One crossbar must swing the contact arms of all three poles of a 40 A, 600 V circuit breaker together, through 28.6°. The poles are 35 mm apart. The bar turns in 10.3 mm slots in two partitions, whose outer faces, 44.5 mm apart, locate it endways.

Measured from its axis:

- At 16 mm, each arm (3 mm thick, 7 mm high) tilts on a 3 mm pin. Its tail reaches back across the axis and carries a 10 mm² braid. A short circuit tilts the arm by 23°, where it must stop.
- At 4 mm, a 7.5 mm spring, 14 mm long at rest, presses the tail with 15 to 43 N.
- Two drive links, 22 mm apart, push the middle pin with up to 150 N.
- Behind the axis, 21 mm is free.

Heaters nearby reach 110 °C. Poles are tested at 2,200 V. Life is 10,000 operations; we build 100,000 breakers a year.

The three arms must move as one yet stay insulated from each other, so a single piece of glass-filled polyester (BMC) carries them. A thermoplastic could creep under the springs beside 110 °C heaters. The bar is compression moulded and parted on its axis. Slots and pockets open along the pull; the 3 mm pin holes lie across it, so they are drilled and reamed in line.

Each arm's tail crosses the axis, so the 10 mm bar widens at each pole into a block that the arm can pass through. The blocks are 21.6 mm wide, to fit between the links. A 3.4 mm slot guides the arm and widens to 6.9 mm for the braid. A ledge ahead of the pin holds the resting arm, and a 23° slope behind it stops a thrown one. The spring stands in a 7.9 mm pocket over a 2 mm floor.

Two 14 mm collars, 45.2 mm apart inside, run against the partitions with 0.7 mm of total end play.

CAD program (CadQuery, mm):

```python
"""Crossbar."""

import math

import cadquery as cq

WIDTH = 104.9
PITCH = 35
POLES = (-PITCH, 0, PITCH)
SIDES = (-1, 1)
DRAFT = 0.5
CHAMBER_W = 26
ARM_T = 3
ARM_H = 7
BLOW_OPEN = 23
CRANK = 16
NECK_D = 3
BAR_D, BLOCK_W, SEAT_X, SEAT_Z, LEDGE_X = 10, 21.6, 4, -17.5, 4.5


def turned(angle, x, y=0):
    a = math.radians(angle)
    return cq.Vector(x * math.cos(a) - y * math.sin(a), x * math.sin(a) + y * math.cos(a))


CONTACT_SPRING = (7.5, 0.9, -SEAT_Z - ARM_H / 2)


def drafted(x0, x1, width, z0, z1):
    """Extrudes an oblong at each pole from z0 to z1; it narrows on the way."""
    return (
        cq.Workplane("XY", origin=(0, 0, z0))
        .workplane(invert=z1 < z0)
        .pushPoints([((x0 + x1) / 2, y) for y in POLES])
        .rect(x1 - x0, width)
        .extrude(abs(z1 - z0), taper=DRAFT)
    )


def across(corners):
    """Extrudes a side view (x, z) to the full width."""
    return cq.Workplane("XZ", origin=(0, WIDTH / 2, 0)).polyline(corners).close().extrude(WIDTH)


def rod(x, z, d, length, y=0):
    """A cylinder along y through (x, z)."""
    return cq.Workplane("XZ", origin=(x, y + length / 2, z)).circle(d / 2).extrude(length)


def crossbar_slots():
    """Room for each arm, its spring and its braid. The open arm lies on the ledge ahead of its pin, the blown arm on the slope behind it."""
    heel, toe = [cq.Vector(CRANK, 0) + turned(BLOW_OPEN, x, -ARM_H / 2) for x in (-32, -6)]
    slots = drafted(-10, 30, ARM_T + 0.6, 8, SEAT_Z).union(drafted(-10, SEAT_X, 7, 8, SEAT_Z))
    slots = slots.cut(across([
        (heel.x, SEAT_Z - 1), (heel.x, heel.y), (toe.x, toe.y), (CRANK + LEDGE_X - 0.3, toe.y), (CRANK + LEDGE_X, -ARM_H / 2),
        (32, -ARM_H / 2), (32, SEAT_Z - 1),
    ]))
    for y in POLES:
        slots = slots.union(cq.Workplane(obj=cq.Solid.makeCone(
            CONTACT_SPRING[0] / 2 + 0.2, CONTACT_SPRING[0] / 2 + 1, 8 - SEAT_Z, pnt=cq.Vector(SEAT_X, y, SEAT_Z)
        )))
    return slots


drilled = True

# (x, z) or (x, z, radius) corners
carrier = [(-6.5, 0), (-4, SEAT_Z - 2, 2), (SEAT_X + 6, SEAT_Z - 2, 2), (CRANK + 7.5, -7, 2), (CRANK + 8, 0), (CRANK + 4, 5.5, 3), (-5.8, 5.5, 2)]
envelope = across([c[:2] for c in carrier])
for x, z, radius in [c for c in carrier if len(c) == 3]:
    envelope = envelope.edges(cq.selectors.NearestToPointSelector((x, 0, z))).fillet(radius)

bar = (
    drafted(-10, 30, BLOCK_W, 0, 8)
    .union(drafted(-10, 30, BLOCK_W, 0, SEAT_Z - 3))
    .intersect(envelope)
    .union(rod(0, 0, BAR_D, 2 * PITCH))
)
for side in SIDES:  # collars against the partitions
    bar = bar.union(rod(0, 0, BAR_D + 4, 2, side * (PITCH - CHAMBER_W / 2 + 1.6)))
bar = bar.cut(crossbar_slots())
if drilled:
    bar = bar.cut(rod(CRANK, 0, NECK_D, WIDTH))

result = bar
```
